- Closes the free end of a horizontal beam and keeps fingers out of two belt idlers that turn there. The belts run at up to 1.2 m/s.
- Beam: 75 mm wide, 135 mm high, with 6 mm top and bottom walls. Datum: its end face and its rail face.
- Idlers and belts stand up to 3 mm proud of the rail face and 3 mm beyond the end face. The idlers' holders reach 5 mm beyond the end face.
- Both belts leave along the rail face, towards the beam's root, and must run free. They lie in a recess of that face, 71 mm high and 7 mm deep.
- Stop blocks stand on the rail face from 24.4 mm behind the end face, above and below the recess.
- A slide runs along that face, its guide blocks above and below the recess. Its belt clamps come within 151 mm of the end face.
- Must come off for belt changes with a hand tool.
- The robot works inside a fence, and opening its gate stops the belts. Along the beam they run open.
- 400 a year; a hand will touch it.

A shallow pan closes the end, and a channel on its rail side covers the belts far enough to keep fingers out of the idlers: one blank of 1.52 mm DC01 steel, laser-cut, with four flanges folded back over the beam. It is 83 mm wide and 138 mm high outside, so top and bottom flanges lie on the beam. On the rail side the inside stands 4.5 mm off the face, which leaves 1.5 mm beside the idlers.

The front stands 7 mm ahead of the beam's end, so its inner face just clears the holders. At 31 mm deep, the flanges stop 0.4 mm short of the stop blocks. The open back lets the belts out. Ending there, it would also let a finger in: over the belts' recess the slot is 4.5 + 7 = 11.5 mm wide, and the belts run onto the idlers 6 mm inside the flanges' edge, where ISO 13857 asks for 100 mm.

So the rail-side flange runs on between the stop blocks as a channel, 67 mm wide, to 146 mm from the front. The belts run onto the idlers 25 mm from the front, so the channel's mouth is 146 - 25 = 121 mm away from there, and 100 mm from the idlers' rims. With the slide at its outermost, its belt clamps stay 12 mm clear of the mouth. The channel's legs stand in the recess, 2 mm from its sides and 0.5 mm off its floor. No finger passes them, the slide's guide blocks run by outside, and a knock lands them on the floor before the sheet meets a belt. The 12 mm between clamps and mouth can crush a finger, where ISO 13854 asks for 25 mm, and beyond the mouth the belts run open. Only the fence guards both, so the robot may run only with its fence shut and the gate's switch working.

The bends end 5 mm short of each corner, and beyond them the flanges widen to close the gap. Four M4 button screws go through top and bottom. It is small enough to tumble, which takes the edges off before powder coating.

The part in FreeCAD (millimetres):

```python
"""Kick end cap. Origin: the middle of its outer front; +z runs along the beam, whose end face is at z = 7, and +x points to the rail side, whose face is at x = 35.5."""

import math

import FreeCAD as App
import Part
from FreeCAD import Vector

X, Y, Z = Vector(1, 0, 0), Vector(0, 1, 0), Vector(0, 0, 1)
CLEARANCE = {3: 3.4, 4: 4.5, 5: 5.5, 6: 6.6, 8: 9, 10: 11, 12: 13.5}


def pair(half, middle=0):
    return middle - half, middle + half


SKIN = 1.52
BEND_R = 2
RELIEF = 5  # a bend ends this far short of a corner
KICK_X = (-60, 15)
KICK_HIGH = 135
KICK_CAP_X, KICK_CAP_DEEP = (KICK_X[0] - 2, 21), 31
KICK_CAP_SCREWS = [Vector(x, s * (KICK_HIGH / 2 + SKIN), 19) for s in (1, -1) for x in (-22.5, 2.5)]
CHANNEL_WIDE, CHANNEL_LEG, CHANNEL_END = 67, 12.5, 146  # over the belts; its mouth is 121 from where they run onto the idlers
SLIT = 2  # parts the channel's legs from the flange, so that they can be bent


def folded(half, leg, span):
    """A sheet folded to a U along z: its outside on y = 0, its legs towards +y."""
    outer = BEND_R + SKIN
    c = half - outer  # the bends' centres are at (-c, outer) and (c, outer)

    def on_bend(side, radius):
        return Vector(side * (c + radius * math.sqrt(0.5)), outer - radius * math.sqrt(0.5), 0)

    p = [Vector(x, y, 0) for x, y in (
        (-half, leg), (-half, outer), (-c, 0), (c, 0), (half, outer), (half, leg),
        (half - SKIN, leg), (half - SKIN, outer), (c, SKIN), (-c, SKIN), (SKIN - half, outer), (SKIN - half, leg),
    )]
    wire = Part.Wire([edge.toShape() for edge in (
        Part.LineSegment(p[0], p[1]),
        Part.Arc(p[1], on_bend(-1, outer), p[2]),
        Part.LineSegment(p[2], p[3]),
        Part.Arc(p[3], on_bend(1, outer), p[4]),
        Part.LineSegment(p[4], p[5]),
        Part.LineSegment(p[5], p[6]),
        Part.LineSegment(p[6], p[7]),
        Part.Arc(p[7], on_bend(1, BEND_R), p[8]),
        Part.LineSegment(p[8], p[9]),
        Part.Arc(p[9], on_bend(-1, BEND_R), p[10]),
        Part.LineSegment(p[10], p[11]),
        Part.LineSegment(p[11], p[0]),
    )])
    wire.translate(Z * span[0])
    return Part.Face(wire).extrude(Z * (span[1] - span[0]))


def block(xs, ys, zs):
    return Part.makeBox(abs(xs[1] - xs[0]), abs(ys[1] - ys[0]), abs(zs[1] - zs[0]), Vector(min(xs), min(ys), min(zs)))


def pan(wide, high, deep):
    """A cap with four flanges, its outside on z = 0."""
    w, h = wide / 2, high / 2
    parts = [
        folded(w, deep, pair(h - RELIEF)).rotated(Vector(), X, 90),
        folded(h, deep, pair(w - RELIEF)).rotated(Vector(), Vector(1, 1, 1), 120),
    ]
    for s in (1, -1):  # the flanges widen past their bends to close the corners
        parts.append(block((s * w, s * (w - SKIN)), pair(h - SKIN - 0.4), (RELIEF, deep)))
        parts.append(block(pair(w - SKIN - 0.4), (s * h, s * (h - SKIN)), (RELIEF, deep)))
    return parts[0].multiFuse(parts[1:]).removeSplitter()


end = pan(KICK_CAP_X[1] - KICK_CAP_X[0], KICK_HIGH + 2 * SKIN, KICK_CAP_DEEP)
side, half = (KICK_CAP_X[1] - KICK_CAP_X[0]) / 2, CHANNEL_WIDE / 2
web = block((side - SKIN, side), pair(half - RELIEF), (RELIEF, CHANNEL_END))  # the rail-side flange runs on as the channel's web
channel = folded(half, CHANNEL_LEG, (KICK_CAP_DEEP + SLIT, CHANNEL_END)).rotated(Vector(), Z, 90).translated(X * side)
end = end.multiFuse([web, channel]).removeSplitter()

for seat in KICK_CAP_SCREWS:
    out = Y if seat.y > 0 else -Y
    end = end.cut(Part.makeCylinder(CLEARANCE[4] / 2, SKIN + 2, seat + out, -out))

result = end
Part.show(result)
```
